In a steering gear, the pinion's teeth push the rack upward. This part presses the rack back into mesh. Heights are above the rack's axis.
- Rack: round-backed, 22 mm in diameter, sliding 55 mm each way under the part.
- Guide: a vertical bore of 32 mm, with its floor at 1 mm.
- Spring: 17 mm outside diameter, 17 mm long when fitted, upper end at 33 mm.
- Stop: a flat plug face at 27 mm. The part may lift 0.1 to 0.25 mm before it touches.
- Worst upward load from the rack: 3.2 kN.
- One greasing for life.
- 10,000 a year.

The rack slides on this part at every turn of the wheel, with grease only from assembly. Oiled sintered bronze fits that, and at this volume one pressing along the bore forms the whole shape.

The saddle has the rack's own 11 mm radius. It spreads 3.2 kN over about 600 mm² of projected area, some 5 MPa. The sides stop 4 mm above the rack's axis. There they still have flat feet 5.7 mm wide, where a saddle carried further down would grow thinner edges that press badly. The feet also stay 3 mm off the bore's floor.

The outside is 31.88 mm, so the part slides with 0.06 mm each side. Its top is at 26.85 mm, which leaves 0.15 mm to the plug.

An 18 mm pocket takes the spring. Its floor, at 16 mm, gives the spring its fitted length and leaves 5 mm of bronze over the rack.

The part in OpenSCAD (millimetres):

```openscad
// Yoke. The rack's axis is x.

$fn = 96;

TOWER_TOP = 37;
YOKE_D = 32;
YOKE_PLAY = 0.06;
YOKE_FOOT = 4;
YOKE_GAP = 0.15;
POCKET_D = 18;
POCKET_AT = 16;
PLUG_H = 10;
PLUG_AT = TOWER_TOP - PLUG_H; // screwed down on the yoke, then backed off a tenth of a turn
RACK_D = 22;

module yoke() {
    translate([0, 0, YOKE_FOOT])
        cylinder(h = PLUG_AT - YOKE_GAP - YOKE_FOOT, r = YOKE_D / 2 - YOKE_PLAY);
}

module rack() {
    rotate([0, 90, 0])
        cylinder(h = 2 * YOKE_D, d = RACK_D, center = true);
}

module pocket() {
    translate([0, 0, POCKET_AT])
        cylinder(h = PLUG_AT, d = POCKET_D);
}

difference() {
    yoke();
    rack();
    pocket();
}
```
